Ten times a year, a disinfection tool has to be joined to a robot arm. This piece lies between the arm's flange and the tool's two side plates.

Datum: the flange's face, z = 0, the tool below.

- Flange to ISO 9409-1-50-4-M6: centring recess 31.5 across and 6 deep; four M6 threads, 11 deep, at 45° on a 50 circle; pin hole 6 across and 8 deep at (0, 25).
- Side plates: inner faces at x ±47, 100 wide, each held by M4 screws at y ±38, z −4.
- A conduit clamp sits on the front face, y −50, with one M4 screw at x −22, z −4.
- Load: a 3 kg tool with its centre 110 below the flange. Doubled for motion, that is about 7 N m in any direction.
- Disinfectant mist. The tool must return to the same place after removal.

The adapter has to repeat its position on a standard flange and take screws in its edges. I mill it from aluminium 6061 as a plate of 94 × 100 × 8 with a spigot on top, and paint it with the fits masked.

The spigot is 31.4 across and 4 high. Its 0.1 of play in the recess leaves room for the scatter of the pin's position. The 6 mm pin is pressed into the plate and fixes the angle.

The thickness comes from the edge threads: M4 in the middle of 8 mm leaves 2 mm of metal on each side. They are 9 deep. The load on them is small, since 7 N m over the 76 between the screws is 92 N, shared by two.

Four 6.6 mm holes take M6 × 16 screws from below, which reach 8 mm into the flange.

The part in build123d (millimetres):

```python
"""Tool adapter."""

import math
from functools import cache
from build123d import *

ISO_PCD, ISO_PILOT, ISO_PIN = 50, 31.5, 6  # ISO 9409-1-50-4-M6
CAGE = (106, 100, 152)
CAGE_T = 8
CAGE_SIDE_T = 6
CAGE_SCREWS = 38
HOLDER_X = -22
CLEAR = {3: 3.4, 4: 4.5, 5: 5.5, 6: 6.6, 8: 9, 10: 11}
CORE = {3: 2.5, 4: 3.3, 5: 4.2, 6: 5, 8: 6.8, 10: 8.5, 12: 10.2}
PITCH = {3: 0.5, 4: 0.7, 5: 0.8, 6: 1, 8: 1.25, 10: 1.5, 12: 1.75}
PILOT_PLAY = 0.1
TIGHT = 0.02


def sin(angle):
    return math.sin(math.radians(angle))


def cos(angle):
    return math.cos(math.radians(angle))


def polar(radius, angle):
    return radius * cos(angle), radius * sin(angle)


def circle_of(radius, count, start=0):
    return [polar(radius, start + 360 * k / count) for k in range(count)]


def brick(x0, x1, y0, y1, z0, z1, on=Plane.XY):
    return on.location * Solid.make_box(abs(x1 - x0), abs(y1 - y0), abs(z1 - z0), Plane((min(x0, x1), min(y0, y1), min(z0, z1))))


def block(x0, x1, y0, y1, z0, z1, mode=Mode.ADD, on=Plane.XY):
    add(brick(x0, x1, y0, y1, z0, z1, on), mode=mode)


def bosses(points, d, z0, z1, mode=Mode.ADD, on=Plane.XY):
    add([on.location * Solid.make_cylinder(d / 2, abs(z1 - z0), Plane((x, y, min(z0, z1)))) for x, y in points], mode=mode)


def holes(points, d, z0, z1, on=Plane.XY):
    bosses(points, d, z0, z1, Mode.SUBTRACT, on)


def blind_taps(points, d, mouth, depth, way=-1, on=Plane.XY):
    """Threads of that depth, and the core hole three pitches deeper."""
    holes(points, d, mouth, mouth + way * depth, on)
    holes(points, CORE[d], mouth, mouth + way * (depth + 3 * PITCH[d]), on)


ISO_HOLES = circle_of(ISO_PCD / 2, 4, 45)
PLATE_HALF = CAGE[0] / 2 - CAGE_SIDE_T
CLAMP_SEAT = Plane((HOLDER_X, -CAGE[1] / 2, -CAGE_T / 2), x_dir=(-1, 0, 0), z_dir=(0, -1, 0))


def edge_seats(y, z):
    return [Plane((side * PLATE_HALF, way * y, z), z_dir=(side, 0, 0)) for side in (-1, 1) for way in (-1, 1)]


@cache
def make_tool_adapter():
    with BuildPart() as plate:
        block(-PLATE_HALF, PLATE_HALF, -CAGE[1] / 2, CAGE[1] / 2, -CAGE_T, 0)
        bosses([(0, 0)], ISO_PILOT - PILOT_PLAY, 0, 4)
        holes(ISO_HOLES, CLEAR[6], -CAGE_T, 0)
        holes([(0, ISO_PCD / 2)], ISO_PIN - TIGHT, -CAGE_T, 0)
        for seat in [*edge_seats(CAGE_SCREWS, -CAGE_T / 2), CLAMP_SEAT]:
            blind_taps([(0, 0)], 4, 0, 9, on=seat)
    return plate.part


result = make_tool_adapter()
```
